Track tension on a small carrier is set by moving the idler wheel along the hull, and this part carries the idler's axle. It lies flat on the side wall. Taking the axle's centre as datum, two M12 clamp bolts sit 38 mm above it, 66 and 146 mm to the rear. A threaded block, 25.4 mm long, stands on the part's upper edge from 53.3 mm to the rear; the edge is 60.9 mm above the axle. The axle ends in a 23.8 mm spigot, 12.9 mm long. The idler's recessed face is 33 mm from the wall, and bolt heads with washers take 10.9 mm of that. Track pull is 3,200 N toward the rear, 90 mm out from the wall. It gets muddy. 100 needed yearly.

Pulling 90 mm out from the wall, the track bends the slide about a vertical line. At its middle plane that is 3,200 N × 82 mm = 262 N·m, and the weakest section is the one through the axle's hole. In 88.9 x 15.875 mm flat bar, 64.9 mm of width remains there, which gives 96 MPa. S355 leaves a good reserve for a stone caught in the track.

The bar is sawn to 198 mm and needs only three drilled holes: 24 mm for the axle's spigot, which is welded in, and two of 12.5 mm for the clamp bolts. It runs 18 mm past the rear bolt. That puts its rear end, where it bears on the wall, 98 mm behind the front bolt, which so holds the 288 N·m with about 2.9 kN. Bolt heads pass the idler with 6 mm to spare.

The model, in CadQuery:

```python
"""Idler slide."""

import cadquery as cq

WELD_HOLE = 24
SLIDE_W, SLIDE_T, SLIDE_NOSE, SLIDE_TAIL, SLIDE_BELOW = 88.9, 15.875, 34, 164, 28
CLAMP_X, CLAMP_UP = (66, 146), 38  # a socket reaches the front bolt through a window of the idler, and the rear one over the road wheel
BOLT_HOLE = 12.5


def make_idler_slide():
    return (
        cq.Workplane("XY")
        .box(SLIDE_NOSE + SLIDE_TAIL, SLIDE_W, SLIDE_T, centered=False)
        .translate((-SLIDE_NOSE, -SLIDE_BELOW, 0))
        .cut(cq.Workplane("XY").circle(WELD_HOLE / 2).extrude(SLIDE_T))
        .cut(
            cq.Workplane("XY")
            .pushPoints([(x, CLAMP_UP) for x in CLAMP_X])
            .circle(BOLT_HOLE / 2)
            .extrude(SLIDE_T)
        )
    )


result = make_idler_slide()
```
